This is the lower half of an underwater robot's stern skin. With the robot belly up it must lift straight off and bare the connectors.

Datum: hull axis at the rear face of the pressure hull's cap, x forward, z up.
- Cap: 110 mm across, 10 thick, M3 threads at x 5, 30° either side of the keel.
- Upper half, same outline, meeting at z 0: M3 threads at (-10.5, ±113.5), (-96, ±46) and (-160, 0); a peg hole and a peg slot, 3.4 wide, at (-132, ±41).
- Mid skin: ends at x 101.6, with a lip 114.8 across reaching 9 mm aft.
- Three thrusters, 70 across and 12.4 thick, half sunk in this piece: one upright at x -114, two facing fore and aft at x -23.5, y ±85. Each pushes 8 N. A collar 48 across stands 2.6 out of each face, and a cable outlet 8 wide and 7 thick stands 6 out of the rim, forward on the upright one and inboard on the others.
- Charging socket: faces down at x -14, y 11.5.
- Ballast: three plates 18 x 76 x 3, removable from below.
- Rigid foam floats: two rings at y ±85, from x -32.5 to -84.5, 86 across and tapering aft to 60, whose 47 mm bore is the duct; and a wedge under z 0, from x -41.5 to -85, 79 wide, widening aft to 101, and 33.5 deep as far as x -64, then thinning to 25; it is cut out round the upright thruster and its cable outlet.

Sea water; 40 a year.

The piece has to hold three thrusters, pass a charging plug and come off in one straight pull. Half-pockets, ducts and bosses in one skin suit laser-sintered PA12, and 40 a year wouldn't repay a mould.

The thrusters' pockets open at the mid-plane, so nothing hooks. The front edge laps outside the mid skin's lip with 0.25 mm of radial play. Behind the cap's face I leave 0.6 mm, because two tapered pegs already place this half on the upper one.

Five M3 screws go up through 3.5 mm floors at the bottom of deep head pockets, and two countersunk ones go into the cap. Each thruster has 0.25 mm round it and 0.2 mm at each face.

An opening 23 x 52 mm under the socket takes the plug. The ballast has its own pocket just aft, 19 x 77 mm, with a 2 mm floor and two bosses for threaded inserts, so the plates come off with the shell in place.

The part in FreeCAD (millimetres):

```python
"""Lower stern shell.

x = 0 lies 246 mm ahead of the brief's datum, so the cap's rear face is at x = -246; y and z are the same.
"""

import math
import FreeCAD as App
import Part
from FreeCAD import Vector

HULL_R = 60
STERN_SEAM = -145
TAIL = [(-438, 1.5, 0.8), (-434, 7.5, 2.3), (-426, 16.5, 4.7), (-413, 28, 8.4), (-398, 38.5, 13), (-380, 46.5, 19), (-360, 52.5, 26.2), (-340, 56.5, 34),
        (-320, 58.7, 42.2), (-300, 59.6, 49.6), (-280, 59.9, 55.2), (-260, 60, 58.5), (-240, 60, 59.7),
        *[(x, HULL_R, HULL_R) for x in (-220, -200, -180, -162, STERN_SEAM)]]  # x, half width, half height
POD_Y, POD_BLEND = 85, 12
POD = [(-354.5, 25.5, 14, 0.2), (-340.5, 30.2, 21, 0.13), (-326, 35.3, 29, 0.05), (-312, 39.6, 35.5, 0.01), (-300, 43, 40, 0), (-288, 45.3, 42.3, 0), (-276, 46, 43, 0),
       (-265, 45, 42, 0), (-255, 42.3, 39.3, 0), (-248, 38.5, 35.3, 0), (-243.5, 34, 30.5, 0), (-241, 29, 25, 0)]  # x, radius, half height of the web, slant
DUCT_R = 23.5
POD_CHEEK = DUCT_R + 1  # least half height where the web meets the pod, so that the outlet's lip keeps its wall
SKIN_BORE_R = 55.3
LAP_L, LAP_R, LAP_PLAY = 10, 57.4, 0.25  # the upper stern shell tucks into the mid shell; the lower one laps over it, and so lifts straight off
STERN_SCREWS = [(-256.5, 113.5), (-256.5, -113.5), (-342, 46), (-342, -46), (-406, 0)]
STERN_PEGS = [(-378, 41), (-378, -41)]
SCREW_FLOOR = 3.5
SKIN_SCREW_ANGLES = (240, 300)
BAY = [(-259, 43, 53), (-270, 41, 53), (-288, 39.5, 49.5)]  # flooded room behind the rear cap, for the plugs and their leads: x, half width, half height
BAY_R, STEP_PLAY = 53.3, 0.6  # the upper shell's step stops on the cap's face; the lower shell's passes it
PORT_X, PORT_SIZE = -260, (23, 52)  # opening underneath, to reach the socket for charging and data
FOAM_PLAY = 0.3
POD_FOAM_X, POD_FOAM = -278.5, [(0, DUCT_R), (0, 43), (10, 42.4), (22, 39.8), (34, 36.4), (52, 30), (52, DUCT_R)]  # its bore is the duct
TAIL_FOAM_X, TAIL_FOAM = -287.5, [(0, 0), (43.5, 0), (43.5, 25), (22.5, 33.5), (0, 33.5)]  # aft, up; two halves, with the tail's lead between them
TAIL_FOAM_W = 79
TAIL_FOAM_MITRE = 14
STERN_WEIGHT, STERN_WEIGHT_HOLES = (18, 76, 8), [(0, 33), (0, -33)]  # width, length, corner
STERN_WEIGHT_X, STERN_WEIGHT_Z = -282.5, -36  # their own pocket, aft of the opening
TAIL_X, POD_X = -360, -269.5
BORE_R = 22.5
STATOR_R = 35
STATOR_H = 7
ROOM_PLAY = 0.25
LUG_L, LUG_W = 6, 8  # the stator's cable outlet keys the pods' thrusters in the shells; the tail's lies in a groove of its float
SHIELD_T = 2.7
COLLAR_R, COLLAR_H = 24, 2.6  # the bearing ring's collar lines the duct
THRUSTER_H = STATOR_H + 2 * SHIELD_T
TUBE_REAR = -236
CAP_T = 10
REAR_FACE = TUBE_REAR - CAP_T


def polar(r, angle):
    return r * math.cos(math.radians(angle)), r * math.sin(math.radians(angle))


def seat(origin, z_dir, x_dir):
    z_dir, x_dir = Vector(*z_dir), Vector(*x_dir)
    return App.Placement(Vector(*origin), App.Rotation(x_dir, z_dir.cross(x_dir), z_dir, "ZXY"))


def ahead(x, y=0, z=0):
    return seat((x, y, z), (1, 0, 0), (0, 1, 0))


def astern(x, y=0, z=0):
    return seat((x, y, z), (-1, 0, 0), (0, -1, 0))


def radial(x, r, angle):
    return seat((x, *polar(r, angle)), (0, *polar(1, angle)), (1, 0, 0))


def placed(shape, placement):
    return shape.transformed(placement.toMatrix())


def polygon(points):
    points = [Vector(*p) for p in points]
    return Part.Face(Part.makePolygon(points + points[:1]))


def turned(profile):
    """Round piece from (along, radius) points."""
    return polygon([(r, 0, z) for z, r in profile]).revolve(Vector(0, 0, 0), Vector(0, 0, 1), 360)


def rounded_block(width, length, corner, x, top, depth):
    block = Part.makeBox(width, length, depth, Vector(x - width / 2, -length / 2, top - depth))
    return block.makeFillet(corner, [e for e in block.Edges if e.BoundBox.ZLength > depth / 2])


def oval(x, half_width, half_height):
    points = [Vector(x, half_width * s, half_height * c) for c, s in (polar(1, a) for a in range(0, 360, 15))]
    curve = Part.BSplineCurve()
    curve.interpolate(Points=points, PeriodicFlag=True, Parameters=[float(k) for k in range(len(points) + 1)])
    return Part.Wire([curve.toShape()])


def pod_section(x, r, web, slant):
    """Round outboard, and drawn inboard into a web that ends inside the hull."""
    saddle = [(18, web), (36, web), (52, web + 0.1 * (r - web)), (POD_Y - r / 3, max(web + 0.7 * (r - web), POD_CHEEK))]
    barrel = [(POD_Y + y, z) for y, z in (polar(r, a) for a in range(90, -91, -18))]
    points = [Vector(x + slant * (y - POD_Y), y, z) for y, z in saddle + barrel + [(y, -z) for y, z in saddle[::-1]]]
    steps = [0.0, 1.4, 2.7, 4.0, *(5.1 + k for k in range(11)), 16.2, 17.5, 18.8, 20.2]
    curve = Part.BSplineCurve()
    curve.interpolate(Points=points, Parameters=steps)
    return Part.Wire([curve.toShape(), Part.makeLine(points[-1], points[0])])


def loft(sections):
    return Part.makeLoft(sections, True, False, False, 8)


def roots(body):
    """The edges along which the pods leave the hull."""
    hull = max(body.Faces, key=lambda f: f.Area)
    return [e for e in hull.Edges if abs(e.CenterOfMass.y) > 20]


def countersink(d=3, clear=3.4, depth=12):
    head = 1.13 * d
    return turned([(2, 0), (2, head), (0, head), (clear / 2 - head, clear / 2), (-depth, clear / 2), (-depth, 0)])


def thruster_room():
    """z along the duct, x toward the cable outlet."""
    height = THRUSTER_H + 0.4
    collar_height = THRUSTER_H + 2 * COLLAR_H + 0.6
    length, width, lug_height = 2 * LUG_L + 0.6, LUG_W + 0.4, STATOR_H + 0.4
    room = Part.makeCylinder(STATOR_R + ROOM_PLAY, height, Vector(0, 0, -height / 2))
    collar = Part.makeCylinder(COLLAR_R + ROOM_PLAY, collar_height, Vector(0, 0, -collar_height / 2))
    lug = Part.makeBox(length, width, lug_height, Vector(STATOR_R - length / 2, -width / 2, -lug_height / 2))
    return room.multiFuse([collar, lug])


def pocket(foam):
    """The room for a turned foam insert."""
    (front, _), *outside, (back, _) = foam
    return turned([(front - FOAM_PLAY, 0), *[(z + FOAM_PLAY * ((z == back) - (z == front)), r + FOAM_PLAY) for z, r in outside], (back + FOAM_PLAY, 0)])


def tail_wedge(play):
    """A bevelled strip with mitred ends: the room for the lower half of the tail's float."""
    length, spread = TAIL_FOAM[1][0], math.tan(math.radians(TAIL_FOAM_MITRE))
    profile = polygon([(TAIL_FOAM_X - aft, 0, -up) for aft, up in TAIL_FOAM]).makeOffset2D(play, join=2)
    strip = profile.translated(Vector(0, -TAIL_FOAM_W, 0)).extrude(Vector(0, 2 * TAIL_FOAM_W, 0))
    side = [(TAIL_FOAM_W / 2 + play + y * spread, y) for y in (-1, length + 1)]
    outline = polygon([(TAIL_FOAM_X - y, x, -HULL_R) for x, y in side + [(-x, y) for x, y in side[::-1]]])
    return strip.common(outline.extrude(Vector(0, 0, 2 * HULL_R)))


def bay():
    """The room behind the rear cap, with a floor over the stern weights."""
    room = loft([oval(*row) for row in BAY])
    return room.cut(Part.makeBox(30, 2 * HULL_R, 30, Vector(PORT_X - 30, -HULL_R, STERN_WEIGHT_Z + 2 - 30)))


def pod_duct():
    inlet, outlet = POD[-1][0], POD[0][0] - 20
    run, rise = 6.4, 1.7
    bell_r, half_sweep = (run ** 2 + rise ** 2) / (2 * rise), math.atan2(rise, run)
    start = Vector(inlet - 6, 0, DUCT_R)
    middle = start + Vector(bell_r * math.sin(half_sweep), 0, bell_r * (1 - math.cos(half_sweep)))
    end = start + Vector(run, 0, rise)
    bell = Part.Arc(start, middle, end).toShape()
    rest = Part.makePolygon([end, Vector(inlet + 14, 0, DUCT_R + 0.5), Vector(inlet + 14, 0, 0), Vector(outlet, 0, 0), Vector(outlet, 0, DUCT_R), start])
    return Part.Face(Part.Wire([bell] + rest.Edges)).revolve(Vector(0, 0, 0), Vector(1, 0, 0), 360)


def stern_body():
    pod = loft([pod_section(*row) for row in POD])
    stern = loft([oval(*row) for row in TAIL]).multiFuse([pod, pod.mirror(Vector(0, 0, 0), Vector(0, 1, 0))])
    stern = stern.makeFillet(POD_BLEND, roots(stern))
    duct, room, foam = pod_duct(), thruster_room(), pocket(POD_FOAM)
    tools = [duct.translated(Vector(0, y, 0)) for y in (POD_Y, -POD_Y)]
    tools.append(Part.makeCylinder(BORE_R + 0.3, 2 * HULL_R, Vector(TAIL_X, 0, -HULL_R)))
    for x, r in [(BAY[0][0] - 1, BAY_R), (REAR_FACE - STEP_PLAY, SKIN_BORE_R), (STERN_SEAM - LAP_L, LAP_R + LAP_PLAY)]:
        tools.append(Part.makeCylinder(r, STERN_SEAM + LAP_L - x, Vector(x, 0, 0), Vector(1, 0, 0)))
    tools.append(bay())
    tools += [room.translated(Vector(TAIL_X, 0, 0)), placed(room, astern(POD_X, POD_Y)), placed(room, ahead(POD_X, -POD_Y))]
    tools += [placed(foam, astern(POD_FOAM_X, y)) for y in (POD_Y, -POD_Y)]
    tools.append(tail_wedge(FOAM_PLAY))
    lead = POD_Y - STATOR_R
    tools.append(Part.makeBox(6, 2 * lead, 6, Vector(POD_X - 3, -lead, -3)))  # the pods' leads
    for tool in tools:
        stern = stern.cut(tool)
    return stern


def lower_half(body, screws, pegs):
    shell = body.common(Part.makeBox(400, 400, 100, Vector(-500, -200, -100)))
    for x, y in screws:
        shell = shell.cut(Part.makeCylinder(1.9, SCREW_FLOOR, Vector(x, y, -SCREW_FLOOR)))
        shell = shell.cut(Part.makeCylinder(3.3, 40, Vector(x, y, -SCREW_FLOOR - 40)))
    for x, y in pegs:
        shell = shell.fuse(Part.makeCone(1.5, 1.2, 3, Vector(x, y, 0)))
    return shell


SKIN_SCREW_R = 59.7

shell = lower_half(stern_body(), STERN_SCREWS, STERN_PEGS)
for a in SKIN_SCREW_ANGLES:
    shell = shell.cut(placed(countersink(), radial(REAR_FACE + CAP_T / 2, SKIN_SCREW_R, a)))
shell = shell.cut(rounded_block(*PORT_SIZE, 10, PORT_X, -30, 35))
for _, y in STERN_WEIGHT_HOLES:
    shell = shell.fuse(Part.makeCylinder(4.5, 8, Vector(STERN_WEIGHT_X, y, STERN_WEIGHT_Z)))
shell = shell.cut(rounded_block(STERN_WEIGHT[0] + 1, STERN_WEIGHT[1] + 1, STERN_WEIGHT[2] + 0.5, STERN_WEIGHT_X, STERN_WEIGHT_Z, 25))
for _, y in STERN_WEIGHT_HOLES:
    shell = shell.cut(Part.makeCylinder(2, 6, Vector(STERN_WEIGHT_X, y, STERN_WEIGHT_Z)))

result = shell.removeSplitter()
Part.show(result)
```
